A rover's loader has two parallel arms of 30 mm square aluminium tube, with their inner faces 184 mm apart. Two members tie them together, and I want one design for both places, so two pieces a year.

The harder place is near the arms' pivots. There a tilt actuator stands on a pair of 4 mm lugs, welded at 17.5 to 21.5 mm either side of the member's middle. Its pin lies 37 mm above the member's axis, and it pushes along the arms with 750 N. The lugs need a flat top face and a flat rear face, 15 mm from the axis.

The frame of arms and members is welded up as one and never comes apart. It should stay light, since it hangs out in front of the wheels.

Bending and twist come together at the upper place. The actuator bends the bar with at most 750 x 184 / 4 = 34.5 N·m and twists it with 750 x 37 mm = 28 N·m.

A closed square tube handles both and gives the lugs their flat faces. I take 30 x 30 x 3 in 6061-T6, which meets the arms flush and is thick enough to weld without burning through. Bending gives 13 MPa. Half the twist goes to each arm, about 3 MPa of shear. Both leave ample room for the softening beside the welds.

The piece is sawn square to 184 mm, so its ends close against the arms. Once both ends are welded, the air inside is trapped and would blow through the last bead. A 4 mm vent in one face, 50 mm from the middle and so clear of the lugs, lets it out.

The part in OpenSCAD (millimetres):

```openscad
// Crossbar.

$fn = 96;

ARM_Y = 107;
ARM = 30;
ARM_WALL = 3;
eps = 0.01;

// Square tube along x, centred.
module tube(side, wall, length) {
    rotate([90, 0, 90])
        linear_extrude(height = length, center = true)
            difference() {
                square(side, center = true);
                square(side - 2 * wall, center = true);
            }
}

difference() {
    tube(ARM, ARM_WALL, 2 * ARM_Y - ARM);

    // weld vent
    translate([50, 0, -ARM / 2 - eps])
        cylinder(d = 4, h = ARM_WALL + 2 * eps);
}
```
